- Closes the underside of the overhanging tail of a camera's prism finder.
- Positions in mm from the centre line, the finder's front face and its lowest plane (x, y, z).
- Top cover: meets it at z 18, 57.6 wide at y 57.7, narrowing to 50.3 at y 123. Its four screw bosses end at z 33, at (±22.5, 65) and (±19.5, 105).
- Front: butts against a frame whose back leans 7.5° at y 57.7.
- Camera back below: up to z 6.
- Prism between the bosses: 38 wide at y 65, narrowing to 32 from y 74.5 on. A 3 mm rubber pad lies on its lower face, which slopes at 42°, centred at (0, 85, 20); back it with a light squeeze.
- Eyepiece barrel: 19 x 15, centred at z 17.5, leaves through the rear at y 123.
- Hand-held; no dust or light may enter at the seam.
- Carries no camera load. 10,000 a year.

The bosses to be reached stand 15 mm above the seam, beside the prism. Long screws from the underside would be one way. I use four hollow towers instead, which rise to z 33 and take 6.5 mm screws inside. Each is 5.6 mm across with a 3.6 mm bore and a 1.5 mm roof under the screw head. They pass the 32 mm wide glass by about half a millimetre at the rear pair.

The cover is moulded in polycarbonate, 1.5 mm thick, with its underside at z 8, 2 mm clear of the camera. The towers are drafted and lie along the mould's pull.

A half lap 0.8 mm high reaches inside the top cover's edge, so light has no straight way in there. The top cover's groove for it starts at y 58.7, so the lap starts at y 58.9, and alone it would leave the first 0.8 mm of the seam open on each side. An upstand inside each side wall shields this spot. It runs from the front edge to 1 mm past the start of the lap, is as high as the lap and stands 0.2 mm clear of the top cover's wall. A drafted rib carries it from the floor up, so the mould needs no slide. At the front, a plain butt joint against the frame would leave a slit of 0.1 mm, and light and dust could pass straight through it. So the front edge stands 0.5 mm off the frame and carries a 1 mm strip of soft black closed-cell foam, which the frame presses to 0.5 mm. The strip is self-adhesive and cut as a U to fit the edge, which is 1.5 mm wide along the floor and 2.5 mm at the sides, across the ribs. Its ends are 0.5 mm longer than the side walls, so that they press against the top cover. In assembly the cover is pushed forward onto the foam before it rises the last millimetre into the lap, so the frame hardly rubs the strip. A cross rib and three short ribs form a sloping seat that squeezes the prism's pad by 0.35 mm. Ribs that ended at the seam, at z 18, would give that squeeze to only the lower 2 mm of the pad's 5 mm width, so under the pad they follow the slope up to z 20. The rear wall has the lower part of the barrel's opening, with 0.1 mm of play all round.

The model, in FreeCAD:

```python
"""Tail cover."""

from math import atan2, cos, degrees, pi, radians, sin, tan

import FreeCAD as App
import Part
from FreeCAD import Vector

HALF = 36
WALL = 1.5
DRAFT = 0.5
SEAM_Z = 17
REVEAL = 0.1
CREST_Y = 53
BACK_Y = 57.7
BACK_LEAN = 7.5
TAIL_HALF, TAIL_TAPER, TAIL_DRAFT, TAIL_END, TAIL_R = 28.8, 3.2, 1.5, 123, 4
TAIL_Z = 8
TAIL_SEAM_Z = 18
LAP = 0.8
DECK_Z = 10.75
CLEAR = 1.9
BOSS = 3.6
TAIL_SCREWS = [(s * x, y) for x, y in ((22.5, 65), (19.5, 105)) for s in (-1, 1)]
TOWER_Z = 33
TOWER_D = 5.6
PLAY = 0.1
FOAM_GAP = 0.5  # between the front edge and the frame, for a foam strip of 1 mm
UPSTAND = (2.6, 2.3)  # reach of its rib at the foot, inward from x 28.8 and rearward from y 57.7
MASK_T = 0.25
EYE_Z = 17.5
MIRROR_ANGLE = 27.5
RIDGE_ANGLE = -10
BASE_END = 74.5
FOLD_AT = 102
FOLD_Y = 89.2
LENS_W = 16
LENS_H = 12
LENS_R = 1.5
PRISM_Z, FOLD_ANGLE = DECK_Z + MASK_T, RIDGE_ANGLE + MIRROR_ANGLE - 45
FOLD_Z = EYE_Z + (FOLD_Y - FOLD_AT) * tan(radians(FOLD_ANGLE))
PAD_W = 5
PAD_L = 12
PAD_T = 3
BUFFER_SQUEEZE = 0.35
RIB_T = 1
BELLY_LEAN = atan2(FOLD_Z - PRISM_Z, FOLD_Y - BASE_END)
BELLY = App.Placement(
    Vector(0, BASE_END + 14 * cos(BELLY_LEAN), PRISM_Z + 14 * sin(BELLY_LEAN)),
    App.Rotation(Vector(1, 0, 0), 180 + degrees(BELLY_LEAN)),
)


def slope(angle):
    return tan(radians(angle))


def line(p, q):
    return Part.LineSegment(p, q).toShape()


def rect(x, y, z, width, length):
    """A level rectangle around (x, y)."""
    w, l = width / 2, length / 2
    corners = [(-w, -l), (w, -l), (w, l), (-w, l), (-w, -l)]
    return Part.makePolygon([Vector(x + dx, y + dy, z) for dx, dy in corners])


def block(width, length, z, height):
    """A box around the z axis, which stands on z."""
    return Part.makeBox(width, length, height, Vector(-width / 2, -length / 2, z))


def drafted(start, end):
    """The solid between two level outlines with parallel lines and coaxial arcs."""
    faces = [Part.Face(Part.Wire(start)), Part.Face(Part.Wire(end))]
    for a, b in zip(start, end):
        a0, a1 = a.valueAt(a.FirstParameter), a.valueAt(a.LastParameter)
        b0, b1 = b.valueAt(b.FirstParameter), b.valueAt(b.LastParameter)
        if isinstance(a.Curve, Part.Circle):
            sweep = degrees(a.LastParameter - a.FirstParameter)
            faces.append(line(a0, b0).revolve(a.Curve.Center, Vector(0, 0, 1), sweep))
        else:
            faces.append(Part.Face(Part.makePolygon([a0, a1, b1, b0, a0])))
    return Part.makeSolid(Part.makeShell(faces))


def tail_plan(z, inset, corner_r, front=CREST_Y - 5, draft=0):
    """Edges of the tail's outline, counterclockwise; draft moves the sides and the end inwards."""
    half = lambda y: TAIL_HALF - inset - (y - BACK_Y) * slope(TAIL_TAPER)
    taper = radians(TAIL_TAPER)
    y = TAIL_END - inset - corner_r
    x = half(y) - corner_r / cos(taper)
    r = corner_r - draft
    front_x = half(front) - draft / cos(taper)

    def corner(side, angle):
        return Vector(side * (x + r * cos(angle)), y + r * sin(angle), z)

    angles = [taper, (taper + pi / 2) / 2, pi / 2]
    right = [corner(1, angle) for angle in angles]
    left = [corner(-1, angle) for angle in reversed(angles)]
    front_left, front_right = Vector(-front_x, front, z), Vector(front_x, front, z)
    return [
        line(front_left, front_right),
        line(front_right, right[0]),
        Part.Arc(*right).toShape(),
        line(right[2], left[0]),
        Part.Arc(*left).toShape(),
        line(left[2], front_left),
    ]


def tail_plate(z, height, inset, corner_r, front=CREST_Y - 5):
    plan = Part.Wire(tail_plan(z, inset, corner_r, front))
    return Part.Face(plan).extrude(Vector(0, 0, height))


def tail_pan(inset=0):
    floor = TAIL_Z + inset
    draft = (TAIL_SEAM_Z - floor) * slope(TAIL_DRAFT)
    pan = drafted(
        tail_plan(TAIL_SEAM_Z, inset, TAIL_R - inset),
        tail_plan(floor, inset, TAIL_R - inset, draft=draft),
    )
    edges = [
        e for e in pan.Edges
        if e.BoundBox.ZMax < floor + 0.01 and e.BoundBox.YMax > CREST_Y
    ]
    return pan.makeFillet(TAIL_R - 0.5 - inset, edges)


def eyepiece_port():
    """The opening that the two covers share."""
    grow = WALL + PLAY
    width, height = LENS_W + 2 * grow, LENS_H + 2 * grow
    port = Part.makeBox(width, 5, height, Vector(-width / 2, TAIL_END - 4, EYE_Z - height / 2))
    edges = [e for e in port.Edges if e.BoundBox.YLength > 4]
    return port.makeFillet(LENS_R + grow, edges)


def buffer_seat(face, half, wall_z):
    """A cross rib and three short ribs, which reach from a cover's wall to the back of a pad on that face of the prism."""
    offset = PAD_T - BUFFER_SQUEEZE
    origin = face.multVec(Vector(0, 0, offset))
    normal = face.Rotation.multVec(Vector(0, 0, 1))
    y, z, reach = origin.y, origin.z - 3 * normal.z / abs(normal.z), PAD_W / 2 * abs(normal.z)
    grow = 2 * abs(z - wall_z) * slope(DRAFT)

    def rib(x, width, length):
        foot = rect(x, y, wall_z, width + grow, length + grow)
        return Part.makeLoft([foot, rect(x, y, z, width, length)], True, True)

    ribs = rib(0, 2 * half, RIB_T)
    for i in (-1, 0, 1):
        ribs = ribs.fuse(rib(i * (PAD_L / 2 - RIB_T), RIB_T, 2 * reach))
    beyond = block(4 * HALF, 4 * HALF, offset - HALF, HALF)
    beyond.Placement = face
    return ribs.removeSplitter().cut(beyond)


def drafted_pins(d, z, depth):
    """Round pins at the tail screws, which widen downwards from z."""
    return [
        Part.makeCone(d / 2, d / 2 + depth * slope(DRAFT), depth, Vector(x, y, z), Vector(0, 0, -1))
        for x, y in TAIL_SCREWS
    ]


pan, room = tail_pan(), tail_pan(WALL)
room = room.fuse(tail_plate(TAIL_SEAM_Z, LAP, WALL, TAIL_R - WALL))
# The room leaves a rib in each front corner, which carries the upstand
rib_top = TAIL_SEAM_Z + LAP
rib_draft = (rib_top - TAIL_Z) * slope(DRAFT)
ribs = [
    drafted(
        rect(x, BACK_Y, TAIL_Z, 2 * UPSTAND[0], 2 * UPSTAND[1]).Edges,
        rect(x, BACK_Y, rib_top, 2 * (UPSTAND[0] - rib_draft), 2 * (UPSTAND[1] - rib_draft)).Edges,
    )
    for x in (-TAIL_HALF, TAIL_HALF)
]
room = room.cut(ribs)

cover = pan.cut(block(4 * HALF, 3 * TAIL_END, TAIL_SEAM_Z - REVEAL, HALF))

# Half lap, towers and the cradle under the prism
lap = tail_plate(
    TAIL_SEAM_Z - REVEAL, LAP, WALL / 2 + PLAY, TAIL_R - WALL / 2, front=BACK_Y + 1.2
)
# Inside the top cover's wall; the room leaves only the upstands of it
upstands = tail_plate(TAIL_SEAM_Z - REVEAL, LAP, WALL + 2 * PLAY, TAIL_R - WALL, front=BACK_Y)
cover = cover.fuse(lap).fuse(upstands).removeSplitter().cut(room)
# The leaning rear face of the wide front body; it faces the tail.
front_body = Part.makeBox(
    4 * HALF, HALF, 4 * HALF, Vector(-2 * HALF, BACK_Y + FOAM_GAP - HALF, SEAM_Z - 2 * HALF)
)
front_body.rotate(Vector(0, BACK_Y, SEAM_Z), Vector(1, 0, 0), BACK_LEAN)
cover = cover.cut(front_body)
cover = cover.fuse(drafted_pins(TOWER_D, TOWER_Z, TOWER_Z - TAIL_Z - 1))
# The ribs stay below the seam, except under the pad
rib_room = tail_pan(WALL - 0.3).fuse(block(PAD_L, 3 * TAIL_END, TAIL_Z + WALL, HALF))
cover = cover.fuse(buffer_seat(BELLY, TAIL_HALF, TAIL_Z).common(rib_room))
cover = cover.cut(drafted_pins(BOSS, TOWER_Z - WALL, TOWER_Z))
cover = cover.cut(
    [Part.makeCylinder(CLEAR / 2, WALL, Vector(x, y, TOWER_Z - WALL)) for x, y in TAIL_SCREWS]
)
cover = cover.cut(eyepiece_port())

result = cover.removeSplitter()
Part.show(result)
```
